A firefighting drone's power electronics sit between two flat plates. This part closes that space from below and around the sides. 60 a year. Datum: centre of the lower plate's underside, z up, nose toward -y, in mm.

- Lower plate: octagon, 442 across flats. Upper plate: underside at z 54, 464 across; its 1.5 edge gasket is squeezed to 1.
- Four 40 mm arms leave at 45°, axes at z 28, in grommets for 44 holes.
- Leg flanges, 56 x 58, bolt to the plate at (±188.6, ±117).
- 7 mm screw heads under the plate: radii 150 and 245, 26.5 either side of each arm.
- M3: (±60, ±208), (±208, ±60), (±25, -196). M6: (-210, 30).
- 16 mm grommets: (-85, -170), (-100, 190), (-35, 132), (-135, -45); left wall, z 28.
- Rear wall: M3 at x ±75.5 and ±104.5, z 34; M12 button, z 28.
- Venting under a 70 mm membrane at (20, 135).
- Hose water, nearby flames.

The part needs a closed floor and walls, flame resistance and many openings, but carries little load. At 60 a year I vacuum form it from PC-ABS V0 over one raised tool and cut the openings afterwards.

The wall is 2 mm. The sides lean 3° so that the part leaves the tool, with 14 mm corners and a 5 mm radius round the floor. The floor lies flat against the lower plate. The rim stops 1 mm below the upper plate, which squeezes the gasket by a third.

Leg windows are 1 mm larger than the flanges all round, and the holes for the screw heads are 11 mm. Both let metal bear on metal, so no arm or leg screw clamps plastic that would creep. The gaps left round flanges and heads would let hose water in between floor and plate, so the floor is bedded in sealant round every leg window and screw hole.

For venting, seven 16 mm holes give 1,400 mm² of opening. They fit in a 56 mm circle, which leaves the membrane a 7 mm rim to stick on.

CAD program (CadQuery, mm):

```python
"""Skirt. Its z = 0 is the upper plate's underside, 54 above the brief's datum; levels such as ARM_Z count from the ground."""

from math import atan2, cos, degrees, radians, sin, sqrt, tan
import cadquery as cq

CLEAR = {3: 3.4, 4: 4.5, 5: 5.5, 6: 6.6}
ARM_Z, ARM_ANGLES = 665, (225, 315, 45, 135)  # front right, front left, rear left, rear right
PLATE_T, PLATE_GAP = 2, 52
LOWER_Z, UPPER_Z = ARM_Z - PLATE_GAP / 2 - PLATE_T, ARM_Z + PLATE_GAP / 2
DECK_Z = UPPER_Z + PLATE_T
CLAMP_AT = (150, 245)
CLAMP_BOLT = 26.5
CLAMP_R = sum(CLAMP_AT) / 2
CLAMP_HOLES = [(r - CLAMP_R, s * CLAMP_BOLT) for r in CLAMP_AT for s in (1, -1)]
SKIRT_SCREWS = [(s * a, t * b) for a, b in ((60, 208), (208, 60)) for s in (1, -1) for t in (1, -1)]
GROMMET_HOLE, COLLAR_HOLE, STOP_THREAD = 16, 44, (12, 0.75)
DECK_GROMMETS = [(-85, -170), (182, 0), (-182, 35), (-62, -118), (-135, -45)]
FLOOR_GROMMETS = [DECK_GROMMETS[0], (-100, 190), (-35, 132), DECK_GROMMETS[4]]
STUB_AT = (-210, 30)  # control link antenna
BREATHER_AT = (20, 135)
BREATHER_HOLE = 16
BREATHER_PITCH = 20
BREATHER_HOLES = [BREATHER_AT] + [
    (BREATHER_AT[0] + BREATHER_PITCH * cos(radians(a)), BREATHER_AT[1] + BREATHER_PITCH * sin(radians(a)))
    for a in range(0, 360, 60)
]
SKIRT_WALL = 2
RIM_GAP = 1
SKIRT = [(LOWER_Z - SKIRT_WALL, 228, 150), (UPPER_Z, 231, 151)]
CANOPY = [(DECK_Z + 4, 231, 151), (767, 224, 147), (860, 140, 94)]
BODY_HALF = CANOPY[0][1]
CANOPY_BLEND = 14
SKIRT_LEAN = degrees(atan2(SKIRT[1][1] - SKIRT[0][1], SKIRT[1][0] - SKIRT[0][0]))
COVER_SCREW_X = 14.5
HINGE_X = 90
HINGE_SCREW = (COVER_SCREW_X, 20)
SKID_X = 405
FOOT_R = 22
LEG_Y = 117
LEG_LEAN = 19.5
FLANGE = (56, 58)
FLANGE_T = 4
SOCKET_TO = (LOWER_Z - FLANGE_T - FOOT_R) / cos(radians(LEG_LEAN))
FLANGE_X = SKID_X - SOCKET_TO * sin(radians(LEG_LEAN))
NOSE_RADAR_Y, NOSE_RADAR_SCREW = -196, 25


def turn(angle):
    return cq.Location((0, 0, 0), (0, 0, 1), angle)


REAR = turn(180)
ROOT_BOLTS = [(turn(angle) * cq.Location((CLAMP_R + x, y, 0))).toTuple()[0][:2] for angle in ARM_ANGLES for x, y in CLAMP_HOLES]
SKIRT_FRONT = cq.Location((0, -BODY_HALF, 0), (1, 0, 0), 90 + SKIRT_LEAN)
HINGE_HOLES_X = [s * HINGE_X + t * HINGE_SCREW[0] for s in (-1, 1) for t in (-1, 1)]
SKIRT_HOLES = [REAR * SKIRT_FRONT * cq.Location((x, -HINGE_SCREW[1], 0)) for x in HINGE_HOLES_X]
STOP_HOLE = REAR * SKIRT_FRONT * cq.Location((0, -PLATE_GAP / 2, 0))
MAST_LEAD_HOLE = turn(90) * SKIRT_FRONT * cq.Location((0, -PLATE_GAP / 2, 0))
CORNER_R = [(half + side) / sqrt(2) for _, half, side in SKIRT]
CORNER_LEAN = degrees(atan2(CORNER_R[1] - CORNER_R[0], SKIRT[1][0] - SKIRT[0][0]))
COLLAR_R = CORNER_R[1] - PLATE_GAP / 2 * tan(radians(CORNER_LEAN))
ARM_HOLES = [turn(angle) * cq.Location((COLLAR_R, 0, -PLATE_GAP / 2), (0, 1, 0), 90 + CORNER_LEAN) for angle in ARM_ANGLES]


def octagon(half, side, inset=0):
    """A square with its corners cut."""
    half, side = half - inset, side - inset * tan(radians(22.5))
    return [(half, -side), (half, side), (side, half), (-side, half), (-half, side), (-half, -side), (-side, -half), (side, -half)]


def skirt_form(inset):
    """The skirt's solid form, inset by a wall for its inside; its top is at z = 0, and the rim is later cut 1 lower."""
    bottom = SKIRT[0][0] - UPPER_Z + inset
    return (
        cq.Workplane("XY", origin=(0, 0, bottom))
        .polyline(octagon(*SKIRT[0][1:], inset)).close()
        .workplane(offset=-bottom)
        .polyline(octagon(*SKIRT[1][1:], inset)).close()
        .loft(ruled=True)
        .edges("not(<Z or >Z)").fillet(CANOPY_BLEND - inset)
        .faces("<Z").edges().fillet(5 - inset)
    )


def skirt_floor_holes():
    return [(11, ROOT_BOLTS), (GROMMET_HOLE, FLOOR_GROMMETS), (BREATHER_HOLE, BREATHER_HOLES), (CLEAR[6], [STUB_AT]), (CLEAR[3], SKIRT_SCREWS + [(s * NOSE_RADAR_SCREW, NOSE_RADAR_Y) for s in (-1, 1)])]


def skirt_wall_holes():
    return [(COLLAR_HOLE, ARM_HOLES), (CLEAR[3], SKIRT_HOLES), (STOP_THREAD[0] + 0.2, [STOP_HOLE]), (GROMMET_HOLE, [MAST_LEAD_HOLE])]


above_rim = cq.Workplane("XY", origin=(0, 0, -RIM_GAP)).box(3 * BODY_HALF, 3 * BODY_HALF, 10, centered=(True, True, False))
skirt = skirt_form(0).cut(skirt_form(SKIRT_WALL)).cut(above_rim)

# openings in the floor
FLOOR = (0, 0, SKIRT[0][0] - UPPER_Z)
skirt = skirt.cut(
    cq.Workplane("XY", origin=FLOOR)
    .rarray(2 * FLANGE_X, 2 * LEG_Y, 2, 2)
    .rect(FLANGE[0] + 2, FLANGE[1] + 2)
    .extrude(SKIRT_WALL + 1)
    .edges("|Z").fillet(7)
)
for d, spots in skirt_floor_holes():
    skirt = skirt.cut(cq.Workplane("XY", origin=FLOOR).pushPoints(spots).circle(d / 2).extrude(SKIRT_WALL + 1))

for d, places in skirt_wall_holes():
    skirt = skirt.cut(cq.Workplane("XY").pushPoints(places).cylinder(10, d / 2))

result = skirt
```
